- Carries 140 bar oil between a hose and a hydraulic motor shut inside a subsea housing. 120 a year.
- Datum: the motor's end face.
- Motor port: 9/16-18 UNF with an O-ring seat, 12.7 mm of thread.
- A cover plate lies from 1 to 22 mm behind that face, with a smooth 19.5 mm hole around the tube. The hole may sit 0.2 mm off the port. Case oil at up to 2 bar must not leak past, nor the sea get in.
- Hose: JIC 4 swivel nut, 37 degree cone, 7/16-20 thread. Tightening it must not turn the tube in the motor.
- The next tube is 26 mm away, centre to centre.
- Flow about 1.5 L/min. Seawater outside.

One piece replaces an adaptor, a pipe and a bulkhead fitting, so the only high-pressure joints are at the motor and the hose. It is turned from 316 bar, since its outer end stands in the sea.

The stud screws 10 mm into the motor and seals on an O-ring under the 19 mm shoulder. The 19 mm body runs 22 mm, to the plate's outer face. A groove 10 mm from the shoulder holds a thick 3 mm O-ring, which still seals when the tube sits off centre in its hole.

Just outside the plate is a hexagon, 14.3 mm across flats and 6 mm long. A spanner there holds against the hose nut, and two hexagons fit side by side at 26 mm. The JIC thread and cone follow.

The 4.4 mm bore keeps the oil at 25,000 / 15.2 = 1.6 m/s.

The model, in build123d:

```python
"""Motor tube. The stud, toward -z, screws into the motor; the other end takes the hose."""

import math
from build123d import *

LEAD = 0.5  # lead-in chamfer
HOUSING_L, REAR_T, FLANGE_T = 203, 16, 11
X_FRONT = -FLANGE_T
X_REAR = X_FRONT - HOUSING_L
X_BACK = X_REAR - REAR_T
CAVITY_L = 120
MOTOR_L = 114
X_MOTOR = X_REAR + CAVITY_L
X_MOTOR_END = X_MOTOR - MOTOR_L
MOTOR_PORT_D = 14.29
MOTOR_SEAT_L = 2.5
PORT_D = 11.11
FITTING_NECK_D = 9.25
FITTING_AF = 14.3
FITTING_JIC = 13.5
FITTING_BORE = 4.4
JIC_TIP_D, JIC_CONE_D, JIC_ANGLE, JIC_RELIEF_W = 4.9, 9.5, 37, 2
STEM_D, STEM_HOLE, STEM_STUD, STEM_NECK_D, STEM_RING_AT, STEM_HEX = 19, 19.5, 10, 12.25, 10, 6
STEM_L = X_MOTOR_END - X_BACK
O_GROOVE = {1.5: (1.15, 2), 2: (1.55, 2.65), 3: (2.4, 4.15)}  # cord: depth, width; the rings of the oil lines are 90 Shore


def shaft(d, start, end, lead=LEAD):
    return [(d - 2 * lead, start), (d, start + lead), (d, end - lead), (d - 2 * lead, end)]


def groove(root, middle, width):
    return root, middle - width / 2, middle + width / 2


def o_groove(bore, cord, middle):
    depth, width = O_GROOVE[cord]
    return groove(bore - 2 * depth, middle, width)


def jic_end(start):
    """Thread and sealing cone for a hose."""
    tip = start + FITTING_JIC
    heel = tip - (JIC_CONE_D - JIC_TIP_D) / 2 / math.tan(math.radians(JIC_ANGLE))
    return [(PORT_D, start), (PORT_D, heel - (PORT_D - JIC_CONE_D) / 2), (JIC_CONE_D, heel), (JIC_TIP_D, tip)]


def half_section(outside, inside=None):
    inside = inside or [(0, outside[0][1]), (0, outside[-1][1])]
    with BuildSketch(Plane.XZ) as section:
        Polygon(*[(d / 2, z) for d, z in outside + inside[::-1]], align=None)
    return section.sketch


def groove_section(grooves, open_to):
    with BuildSketch(Plane.XZ) as section:
        for root, start, end in grooves:
            with Locations(((root + open_to) / 4, (start + end) / 2)):
                Rectangle(abs(root - open_to) / 2, end - start)
    return section.sketch


STEM_OUT = [
    *shaft(MOTOR_PORT_D, -STEM_STUD, 0, 1)[:2], (MOTOR_PORT_D, 0), (STEM_D, 0), *shaft(STEM_D, 0, STEM_L)[2:],
    (STEM_D - 2 * LEAD, STEM_L + STEM_HEX), *jic_end(STEM_L + STEM_HEX)]
STEM_NECK, STEM_GROOVE = (STEM_NECK_D, -MOTOR_SEAT_L, 0), o_groove(STEM_HOLE, 3, STEM_RING_AT)
STEM_RELIEF = (FITTING_NECK_D, STEM_L + STEM_HEX, STEM_L + STEM_HEX + JIC_RELIEF_W)

with BuildPart() as tube:
    revolve(half_section(STEM_OUT), Axis.Z)
    revolve(groove_section([STEM_NECK, STEM_GROOVE, STEM_RELIEF], STEM_HOLE), Axis.Z, mode=Mode.SUBTRACT)
    with BuildSketch(Plane.XY.offset(STEM_L)):
        Circle(STEM_D)
        RegularPolygon(FITTING_AF / 2, 6, major_radius=False, mode=Mode.SUBTRACT)
    extrude(amount=STEM_HEX, mode=Mode.SUBTRACT)
    Hole(FITTING_BORE / 2)

result = tube.part
```
